Inside a drone's right aileron, one block has to join the control horn to the skins and also turn on the hinge. Taking the hinge axis and the horn's mid-plane as datum, the aileron has a round nose of about 10 mm radius, 1 mm skins and its trailing edge 75 mm back and 3 mm lower; the horn is a 6 mm plate that enters from below, lies 5 to 36 mm behind the hinge, reaches 0.5 mm above it and has an M4 thread 30 mm back for a screw with a 20 x 3 mm washer. A fixed hinge lug, 4.4 mm wide and 8 mm high, holds a 3 mm pin 20 mm outboard. The servo can put 2 N m on the horn, pushing 24 mm below the hinge, through ±20°; make 50 a year.

The horn's 2 N m has to spread into thin skins, so I fill the aileron's whole section for 37 mm of span. Sintered PA12 makes the curved outside and the slots in one piece, without a tool.

The horn sits in a slot 6.2 mm wide, open below. Its screw comes from above, 30 mm behind the hinge, and pulls the horn up against the slot's roof. The washer's seat is 20.4 mm across and 2.5 mm above the hinge, which leaves 2 mm of nylon clamped between washer and horn.

The lug runs in a 5 mm slot, with 0.3 mm each side. Ahead of the hinge this slot is open to full height, so the lug stays clear at ±20°. The 3.3 mm pin bore has material on both sides of the lug, so the pin is held in double shear.

The part in CadQuery (millimetres):

```python
"""Right aileron horn rib, in the airframe's coordinates: x runs out along the right wing, y toward the nose and z up.

The hinge crosses the horn's mid-plane at (1672.1, -56.7, 3), and runs forward by 5.5 degrees on its way outboard.
"""

import math
import cadquery as cq

GLUE = 0.15  # bond line
TIP_X, KINK_X = 1981, 920
ROOT_LEAD, ROOT_TRAIL = 102, -204
TIP_LEAD, TIP_TRAIL = 50, -102
FOIL_ALONG = (0, 0.002, 0.25, 0.62, 1)  # poles of a section, as shares of its chord
WING_FOIL = {1: (0, 0.07, 0.145, 0.075, 0), -1: (0, 0.06, 0.093, 0.033, 0)}  # cambered, 15% thick
SKIN = 1
HINGE_D = 3
CUP_D = 20
AILERON_X, FLAP_CHORD = (1419, 1927), 75
AILERON_Z = 3
HORN_X, HORN_BACK = 1675, 30
HINGE_LUG_W = 4.4
SWEEP = math.atan2(TIP_TRAIL - ROOT_TRAIL, TIP_X - KINK_X)
X, Y, Z = cq.Vector(1, 0, 0), cq.Vector(0, 1, 0), cq.Vector(0, 0, 1)


def span(middle, size):
    return middle - size / 2, middle + size / 2


def pad(x, y, z, at):
    """A rectangle from x to x and y to y, extruded from z to z."""
    return (
        cq.Workplane(at)
        .workplane(offset=z[0])
        .moveTo(sum(x) / 2, sum(y) / 2)
        .rect(x[1] - x[0], y[1] - y[0])
        .extrude(z[1] - z[0])
    )


def divide(poles, t):
    """The poles of a Bezier curve before and after t."""
    before, after = [], []
    while poles:
        before, after = [*before, poles[0]], [poles[-1], *after]
        poles = [a + (b - a) * t for a, b in zip(poles, poles[1:])]
    return before, after


def point(poles, t):
    return divide(poles, t)[1][0]


def where(poles, way, value, low=0.0, high=1.0):
    """The t at which a curve reaches value along way."""
    rising = point(poles, high).dot(way) > point(poles, low).dot(way)
    for _ in range(30):
        middle = (low + high) / 2
        low, high = (middle, high) if (point(poles, middle).dot(way) < value) == rising else (low, middle)
    return low


def curve(poles):
    return cq.Edge.makeLine(*poles) if len(poles) == 2 else cq.Edge.makeBezier(poles)


def wing_edges(x):
    """Leading and trailing edge at x."""
    share = max(x - KINK_X, 0) / (TIP_X - KINK_X)
    return ROOT_LEAD + (TIP_LEAD - ROOT_LEAD) * share, ROOT_TRAIL + (TIP_TRAIL - ROOT_TRAIL) * share


def foil(x, side):
    """The upper (1) or lower (-1) curve of a section."""
    lead, trail = wing_edges(x)
    chord = lead - trail
    return [cq.Vector(x, lead - along * chord, side * high * chord) for along, high in zip(FOIL_ALONG, WING_FOIL[side])]


def height(poles, y):
    return point(poles, where(poles, Y, y)).z


def aileron_hinge(x):
    return cq.Vector(x, wing_edges(x)[1] + FLAP_CHORD, AILERON_Z)


ALONG_AILERON = cq.Vector(math.cos(SWEEP), math.sin(SWEEP), 0)
AILERON_HORN_T = 6
AILERON_HORN_AT = aileron_hinge(HORN_X - HORN_BACK * math.sin(SWEEP))
AILERON_LUG_AT = AILERON_HORN_AT + ALONG_AILERON * 20


class Flap:
    """An aileron or elevator. Its plane holds the hinge and the trailing edge; x runs from its inboard end."""

    def __init__(self, root, tip, chord):
        normal = (tip - root).cross(cq.Vector(0, chord, root.z)).normalized()
        self.plane, self.chord = cq.Plane(root, X - normal * normal.x, normal), chord
        self.length, rise, _ = self.plane.toLocalCoords(tip).toTuple()
        self.skew = rise / self.length
        self.radii = [(height(foil(p.x, 1), p.y) - height(foil(p.x, -1), p.y)) / 2 - 0.4 for p in (root, tip)]

    def curves(self, x, side, wall):
        """A round nose about the hinge, and the flank that runs from it to the trailing edge."""
        outer = self.radii[0] + (self.radii[1] - self.radii[0]) * x / self.length
        r = outer - wall
        nose = (r, -wall), (0.97 * r, 0.55 * r), (0.55 * r, r), (0, r)
        flank = (0, r), (-self.chord / 2, 0.6 * outer - wall), (-self.chord, -wall)
        return [[cq.Vector(x, x * self.skew + y, side * z) for y, z in poles] for poles in (nose, flank)]

    def core(self, ends):
        """What fills it between two stations."""
        sections = []
        for x in ends:
            nose, flank = self.curves(x, 1, SKIN + GLUE)
            upper = [divide(nose, where(nose, Z, 0.5))[1], divide(flank, where(flank, Z, 0.6))[0]]
            lower = [[cq.Vector(p.x, p.y, -p.z) for p in reversed(poles)] for poles in reversed(upper)]
            sides = [*upper, [upper[1][-1], lower[0][0]], *lower, [lower[1][-1], upper[0][0]]]
            sections.append(cq.Wire.assembleEdges([curve(side) for side in sides]))
        return cq.Solid.makeLoft(sections, True)

    def horn_rib(self, ends, lug):
        """The block that holds the horn and turns on the hinge pin each side of the lug, in the airframe's coordinates."""
        core = self.core([x - self.plane.origin.x for x in ends]).moved(cq.Location(self.plane))
        pin = cq.Workplane(cq.Plane(lug.origin, lug.zDir, lug.xDir)).circle((HINGE_D + 0.3) / 2).extrude(50, both=True)
        return (
            cq.Workplane(obj=core)
            .cut(pad(span(0, HINGE_LUG_W + 0.6), (-5.5, 20), (-4.5, 4.5), lug))
            .cut(pad(span(0, HINGE_LUG_W + 0.6), (0, 20), (-20, 20), lug))
            .cut(pin)
        )


HORN_TOP, CUP_SEAT = 0.5, 2.5  # above the aileron's hinge
AILERON = Flap(*map(aileron_hinge, AILERON_X), FLAP_CHORD)


def make_right_aileron_horn_rib():
    horn = cq.Plane(AILERON_HORN_AT, ALONG_AILERON, Z)
    lug = cq.Plane(AILERON_LUG_AT, ALONG_AILERON, Z)
    cup = cq.Workplane(horn).workplane(offset=CUP_SEAT).center(0, -HORN_BACK)
    return (
        AILERON.horn_rib((HORN_X - 13, AILERON_LUG_AT.x + 7), lug)
        .cut(pad(span(0, AILERON_HORN_T + 0.2), (-HORN_BACK - 6.2, -4.8), (-20, HORN_TOP), horn))
        .cut(pad(span(0, AILERON_HORN_T + 0.2), (-10, 6), (-20, -7), horn))
        .cut(cup.circle((CUP_D + 0.4) / 2).extrude(10))
        .cut(cup.circle(4.5 / 2).extrude(-5))
    )


result = make_right_aileron_horn_rib()
```
